Each front paw of a 132 g walking toy stands on an insert that shows through its sole. The paw that pushes carries most of the weight, but the returning paw stays on the floor and has to slide forward, so the insert mustn't grip like a tyre. It doesn't turn.

Datum: the axis of the paw's cross boss, y up, x forward. The boss is 4.4 to 4.5 across. The slot round it is 3.4 wide and 19.2 long, and the sole's lowest point lies 8.3 below the axis. A 1.6 mm pin crosses most of the slot at y = 4.8. A boss face up to 6.4 across stands on each side of the slot.

Expect smooth floors, grit and a child's 70 N. Number needed: 400,000 a year.

Sliding decides the material: hard ABS, where rubber would hold the returning paw back. It is also cheap to mould in the leg's colour.

The shape is a disc 16.8 across and 3 thick. Its centre lies 1.2 ahead of the boss and 0.6 below it, so its lowest point is 9.0 under the axis and stands about 0.7 out of the sole. The edges are rounded by 0.8.

A 4.6 mm bore passes over the boss, and a 1.8 mm hole takes the pin that stops it turning. Round the bore a hub 6.4 across is 3.3 thick. It fills the 3.4 slot to within 0.1, while the disc itself keeps 0.2 clear on each side.

Both faces are alike, so one piece serves left and right. But it also goes in back to front, since the bore and the pin's hole lie on one upright line: the disc then sits 2.4 too far back, and a toy with one tread turned round steps unevenly. So each face has an arrow, sunk 0.2 deep between hub and rim, which must point forward when the tread is put on its pin. The mould parts in the middle plane, and the gate is at the top, where the paw hides it.

The part in CadQuery (millimetres):

```python
"""Tread. A hard wheel that can't turn, keyed between the paw's bosses. The returning paw, which bears less weight, must slide, so it isn't rubber."""

import cadquery as cq

BOSS_D = 4.4
WELL_BOSS_D = 6.4
WHEEL_WIDE = 3
SLOT_WIDE = 3.4
TREAD_D = 16.8
TREAD_AT = (1.2, -0.6)
TREAD_KEY_V = 4.8
RUN_PLAY = 0.2
ARROW = [(4.4, -1.8), (7.6, 0), (4.4, 1.8)]  # points forward, as the tread also fits back to front
ARROW_DEEP = 0.2

boss = cq.Workplane("XY").circle(WELL_BOSS_D / 2).extrude((SLOT_WIDE - 0.1) / 2, both=True)

tread = (
    cq.Workplane("XY")
    .moveTo(*TREAD_AT)
    .circle(TREAD_D / 2)
    .extrude(WHEEL_WIDE / 2, both=True)
    .edges("%CIRCLE")
    .fillet(0.8)
    .union(boss)
    .copyWorkplane(cq.Workplane("XY", origin=(0, 0, SLOT_WIDE / 2)))
    .hole(BOSS_D + RUN_PLAY)
    .copyWorkplane(cq.Workplane("XY", origin=(0, 0, SLOT_WIDE / 2)))
    .pushPoints([(0, TREAD_KEY_V)])
    .hole(2 * 0.9)
)

for side in (1, -1):  # an arrow in each face, since either may lie outward
    arrow = (
        cq.Workplane("XY")
        .workplane(offset=side * WHEEL_WIDE / 2)
        .polyline(ARROW)
        .close()
        .extrude(-side * ARROW_DEEP)
    )
    tread = tread.cut(arrow)

result = tread
```
